- Task: close an opening in the cast base of a robot arm and carry the two sockets through which all its motors and encoders are wired.
- Datum: the opening's centre. The opening is 88 × 62 mm in a milled pad 112 mm wide, with four M4 threads at 98 × 72 mm.
- Sockets, two alike in size: barrel 31.8 mm, flange 36.5 mm square and 3 mm thick, four M3 screws at 29.4 mm square. The flanges lie outside, and the barrels reach 8 mm inward.
- M3 × 6 screws are used; the back of the plate can't be reached with a tool once wired.
- Load: about 100 N by hand when plugging. The cables are tied to the frame nearby.
- Indoors, inside a cabinet.
- 200 a year.

With no reach behind, the plate itself must hold the socket screws. So I want a sheet thick enough to tap, and no more. At 3.04 mm an M3 thread has six turns, and an M3 × 6 through the 3 mm flange ends flush at the back.

The sockets sit 26.5 mm either side of the centre. Their barrels then clear the ends of the opening by 1.6 mm, and 16.5 mm stays free between the flanges for fingers. The holes are 32.3 mm.

The outline is 110 × 84 mm, just inside the pad. The weakest section runs through both holes, with 45 mm of metal left. A push of 100 N over the 72 mm between the screws bends it to about 26 MPa, which 5052 takes easily. The plate is laser cut, tapped in a jig and left bare.

The part in CadQuery (millimetres):

```python
"""Connector plate."""

import cadquery as cq

CLEAR = {3: 3.4, 4: 4.5, 5: 5.5, 6: 6.6, 8: 9, 10: 11}
THICK = 3.04
PAD_W = 112
HATCH_BOLTS = (98, 72)
ARM_SOCKET, ARM_SOCKETS = (31.8, 36.5, 29.4), [(-26.5, 0), (26.5, 0)]  # barrel, flange and screw square of MIL-DTL-26482 shell 20 (motors) and MIL-DTL-38999 shell 19 (encoders)


def corners(x, y, at=(0, 0)):
    return [(at[0] + i * x / 2, at[1] + j * y / 2) for i, j in ((-1, -1), (1, -1), (1, 1), (-1, 1))]


socket_screws = [p for at in ARM_SOCKETS for p in corners(ARM_SOCKET[2], ARM_SOCKET[2], at)]

result = (
    cq.Workplane("XY")
    .box(PAD_W - 2, HATCH_BOLTS[1] + 12, THICK, centered=(True, True, False))
    .edges("|Z")
    .fillet(6)
    .faces(">Z")
    .workplane(origin=(0, 0, THICK))
    .pushPoints(corners(*HATCH_BOLTS))
    .hole(CLEAR[4])
    .pushPoints(ARM_SOCKETS)
    .hole(ARM_SOCKET[0] + 0.5)
    .pushPoints(socket_screws)
    .hole(3)  # M3, tapped through
)
```
